In an underwater lamp of 100 W at 120 V, this part joins glass, lamp holder, cover and cable entry into one earthed housing for 7.5 bar of seawater, and passes the bulb's heat to the water. From its front face, a flanged glass (26 mm flange) seals there with a 21 × 1.5 O-ring under a holder with three M2.5 screws on a 31 mm circle; behind it sits an 18.5 by 10 mm lamp holder with two M2.5 screws 13 mm apart. A hollow M12 × 1 bolt with a 13.9 mm sealed shank enters from the side, 22 mm aft, and reaches to 6 mm from the lamp's axis, where the plug of the lamp holder's leads, 8 mm across, goes on. With those leads comes an earth lead from the plug's third pole, which carries two M3 tags, one for this part and one for the cover. The shroud's 48 mm bore ends 33 mm aft, and the 55 mm cover must clear it; the cover brings a 27.8 by 2 mm pilot, a 30 × 2 O-ring and three M3 screws on a 41 mm circle. Build 240 a year.

Heat and earth both ask for metal, so the base is 6061 aluminium, turned to 47.8 mm, milled for its pockets and anodised black for seawater. At 33.2 mm long it stands 0.2 mm out of the shroud, and the cover lands on it.

The front has a 19 mm pocket for the lamp holder; the rear has a 27 mm chamber for the plug. A 5 mm web between them carries the holder's screws and an M3 earth point, and an 8.5 mm hole passes the leads. Anodising insulates, so the earth point's thread and a 6 mm land round it, on the chamber's side, are masked from it, and a serrated washer under the tag bites the bare metal.

The chamber is flat on the bolt's side, 6 mm from the axis. That leaves nearly 18 mm of wall for 8 mm of M12 × 1 thread, a 14 mm sealing bore and a 30° lead-in for the O-ring.

Both end seals are face seals, with grooves 1.15 mm deep in front and 1.6 mm behind, so neither of these rings has to slide into a bore.

CAD program (FreeCAD, mm):

```python
"""Lamp base. z runs aft from the mouth of the shroud (the pod), so the front face lies at z = 56; the bolt enters from -x."""

import math
import FreeCAD as App
import Part
from FreeCAD import Vector

LEAD = 0.8  # lead-in on bores and spigots
FIT = 0.1  # gap all round between the base and the shroud's bore
SMALL_GROOVE_W = 2.7
SMALL_GROOVE_DEPTH = 1.6
FINE_GROOVE_W = 2.1
FINE_GROOVE_DEPTH = 1.15
POD_Y = -4
POD_L = 89
HOLDER_REAR = 56
POD_BORE = 48
HOLDER_SCREWS = 3
HOLDER_PCD = 31
HOLDER_THREAD = 6
GLASS_SEAL_D = 21
BASE_D, BASE_REAR, BASE_SEAL_D = POD_BORE - 2 * FIT, POD_L + 0.2, 30  # it stands proud, so that the cover lands on it and not on the pod
BASE_SCREWS, BASE_PCD, BASE_THREAD = 3, 41, 7.5
COVER_PILOT = 2
PILOT_D = 28
SOCKET_D, SOCKET_H, SOCKET_PITCH, SOCKET_PLAY = 18.5, 10, 13, 0.5  # GY6.35 lamp holder
SOCKET_Z = HOLDER_REAR + SOCKET_PLAY
BASE_WEB, LEAD_WAY_D, TAG_AT = 5, 8.5, (5.3, 5.3)  # the way passes the holder's plug and earth tag
CHAMBER_D, CHAMBER_FLAT, CHAMBER_CORNER = 27, 6, 4.5  # for the plug, under the cover; its flat side leaves a thick wall for the penetrator
CHAMBER_Z = SOCKET_Z + SOCKET_H + BASE_WEB
PORT_MOUTH_R, PORT_THREAD_R, PORT_CONE = 21.5, 14, 30  # from the lamp's axis: where the lead-in ends, and where the thread begins
ENTRY_Y = 74
ENTRY_D = 14
ENTRY_THREAD_D = 12
PITCH = {2.5: 0.45, 3: 0.5, 4: 0.7, 5: 0.8, 6: 1}
OVERDRILL = 2.5  # tap drills go this much deeper than the thread
UP = Vector(0, 0, 1)
DOWN = Vector(0, 0, -1)


def tan(degrees):
    return math.tan(math.radians(degrees))


def polar(radius, degrees):
    return radius * math.cos(math.radians(degrees)), radius * math.sin(math.radians(degrees))


def spaced(count, first=0):
    return [first + 360 * k / count for k in range(count)]


def tapped_hole(d, depth, place, direction):
    return [
        Part.makeCylinder(d / 2, depth, place, direction),
        Part.makeCylinder((d - PITCH[d]) / 2, depth + OVERDRILL, place, direction),
    ]


PORT_Z = ENTRY_Y - POD_Y
HOLDER_AT = [polar(HOLDER_PCD / 2, a) for a in spaced(HOLDER_SCREWS)]
SOCKET_SCREWS = [(0, side * SOCKET_PITCH / 2) for side in (1, -1)]
BASE_AT = [polar(BASE_PCD / 2, a) for a in spaced(BASE_SCREWS)]
PILOT_DEPTH = COVER_PILOT + 0.5


def chamber_outline():
    r = CHAMBER_D / 2
    # centre of the upper corner's arc, which touches both the flat and the circle
    cx = CHAMBER_CORNER - CHAMBER_FLAT
    cy = math.sqrt((r - CHAMBER_CORNER) ** 2 - cx ** 2)
    end = math.degrees(math.atan2(cy, cx))
    mx, my = polar(CHAMBER_CORNER, (180 + end) / 2)
    ex, ey = polar(r, end)

    def point(x, y):
        return Vector(x, y, CHAMBER_Z)

    edges = [
        Part.LineSegment(point(-CHAMBER_FLAT, -cy), point(-CHAMBER_FLAT, cy)).toShape(),
        Part.Arc(point(-CHAMBER_FLAT, cy), point(cx + mx, cy + my), point(ex, ey)).toShape(),
        Part.Arc(point(ex, ey), point(r, 0), point(ex, -ey)).toShape(),
        Part.Arc(point(ex, -ey), point(cx + mx, -cy - my), point(-CHAMBER_FLAT, -cy)).toShape(),
    ]
    return Part.Face(Part.Wire(edges))


profile = [
    (0, HOLDER_REAR),
    (GLASS_SEAL_D / 2, HOLDER_REAR),
    (GLASS_SEAL_D / 2, HOLDER_REAR + FINE_GROOVE_DEPTH),
    (GLASS_SEAL_D / 2 + FINE_GROOVE_W, HOLDER_REAR + FINE_GROOVE_DEPTH),
    (GLASS_SEAL_D / 2 + FINE_GROOVE_W, HOLDER_REAR),
    (BASE_D / 2 - LEAD, HOLDER_REAR),
    (BASE_D / 2, HOLDER_REAR + LEAD),
    (BASE_D / 2, BASE_REAR),
    (BASE_SEAL_D / 2 + SMALL_GROOVE_W, BASE_REAR),
    (BASE_SEAL_D / 2 + SMALL_GROOVE_W, BASE_REAR - SMALL_GROOVE_DEPTH),
    (BASE_SEAL_D / 2, BASE_REAR - SMALL_GROOVE_DEPTH),
    (BASE_SEAL_D / 2, BASE_REAR),
    (0, BASE_REAR),
]
points = [Vector(x, 0, z) for x, z in profile]
base = Part.Face(Part.makePolygon(points + points[:1])).revolve(Vector(0, 0, 0), UP, 360)

front = Vector(0, 0, HOLDER_REAR)
mouth = Vector(-PORT_MOUTH_R, 0, PORT_Z)
outward, inward = Vector(-1, 0, 0), Vector(1, 0, 0)
cuts = [
    Part.makeCylinder((SOCKET_D + SOCKET_PLAY) / 2, SOCKET_Z + SOCKET_H - HOLDER_REAR, front),
    Part.makeCylinder(LEAD_WAY_D / 2, BASE_REAR - HOLDER_REAR, front),
    Part.makeCylinder(PILOT_D / 2, PILOT_DEPTH, Vector(0, 0, BASE_REAR), DOWN),
    chamber_outline().extrude(Vector(0, 0, BASE_REAR - CHAMBER_Z)),
    Part.makeCone(ENTRY_D / 2, ENTRY_D / 2 + 3 * tan(PORT_CONE), 3, mouth, outward),
    Part.makeCylinder(ENTRY_D / 2, PORT_MOUTH_R - PORT_THREAD_R, mouth, inward),
    Part.makeCylinder(ENTRY_THREAD_D / 2, PORT_MOUTH_R, mouth, inward),  # M12 x 1
]
for at, d in (*[(at, 2.5) for at in SOCKET_SCREWS], (TAG_AT, 3)):
    cuts.append(Part.makeCylinder(d / 2, BASE_WEB, Vector(*at, CHAMBER_Z), DOWN))
for x, y in HOLDER_AT:
    cuts += tapped_hole(2.5, HOLDER_THREAD, Vector(x, y, HOLDER_REAR), UP)
for x, y in BASE_AT:
    cuts += tapped_hole(3, BASE_THREAD, Vector(x, y, BASE_REAR), DOWN)

for tool in cuts:
    base = base.cut(tool)

result = base.removeSplitter()
Part.show(result)
```
